Where a gantry's leg passes through the machine's table, pleated bellows close the slot in front of it and behind it. I need the piece that pulls a bellows along. It stands on the gantry's foot plate, whose top is our zero.

The bellows ends in a flat fold, 116 mm wide and 30 mm high, from 70 to 100 mm up. Its edges slide on fixed ledges, and between those ledges the slot is 92 mm wide. The leg's cover passes over at 107 mm. You have 50 mm of plate between the fold and the leg, but behind the right leg cables take the 19 mm next to the leg. The plate can be tapped more than 23 mm either side of its middle; nearer in, the guide blocks' screws are sunk in it.

Allow 30 N of drag from the pleats, either way, at 500 mm/s. It must come off from above. Four to a machine makes 160 a year.

An angle of 2 mm DC01 sheet is enough, laser-cut, folded once and blackened. The upright is 100 mm high, so its top 30 mm meets the bellows' end fold over its full height, and the fold is bonded to it. It stops 7 mm under the leg's cover.

The width is 80 mm, which leaves 6 mm to the ledge on each side. Only the soft bellows reaches over the ledges, so nothing hard can rub there.

Drag of 30 N at 85 mm bends the upright at its foot: 2550 N mm / 53 mm³ is 48 MPa, and the top gives about 0.7 mm. Thicker sheet would gain nothing useful.

The foot is 27 mm long and points towards the leg, which leaves 4 mm to the cables. Two M5 screws, 56 mm apart and so outside the guide blocks' screws, hold it from above.

The model, in FreeCAD:

```python
"""Y moving frame."""

import math
import FreeCAD as App
import Part
from FreeCAD import Vector

END_FRAME_T = 2
Y_PLEAT = 30
Y_BELLOWS_LOW = 845
Y_FRAME_W = 80
FOOT_LOW = 740
FOOT_T = 35
FOOT_TOP = FOOT_LOW + FOOT_T
CLEAR = {5: 5.5}
Y_FRAME_SEATS = [Vector(-28, 17, END_FRAME_T), Vector(28, 17, END_FRAME_T)]


def folded(x, height, depth, t):
    """The section of a folded sheet, in the plane at x. The inside radius is one thickness."""
    c = 2 * t  # centre of the bend, in y and z

    def at(y, z):
        return Vector(x, y, z)

    def bend(r, start, end):
        middle = c - r * math.sqrt(0.5)
        return Part.Arc(start, at(middle, middle), end).toShape()

    def line(start, end):
        return Part.LineSegment(start, end).toShape()

    return Part.Face(Part.Wire([
        line(at(0, height), at(0, c)),
        bend(2 * t, at(0, c), at(c, 0)),
        line(at(c, 0), at(depth, 0)),
        line(at(depth, 0), at(depth, t)),
        line(at(depth, t), at(c, t)),
        bend(t, at(c, t), at(t, c)),
        line(at(t, c), at(t, height)),
        line(at(t, height), at(0, height)),
    ]))


def y_bellows_frame(height, seats):
    frame = folded(-Y_FRAME_W / 2, height, 27, END_FRAME_T).extrude(Vector(Y_FRAME_W, 0, 0))
    for seat in seats:
        frame = frame.cut(Part.makeCylinder(CLEAR[5] / 2, END_FRAME_T, seat, Vector(0, 0, -1)))
    return frame


result = y_bellows_frame(Y_BELLOWS_LOW + Y_PLEAT - FOOT_TOP, Y_FRAME_SEATS)
Part.show(result)
```
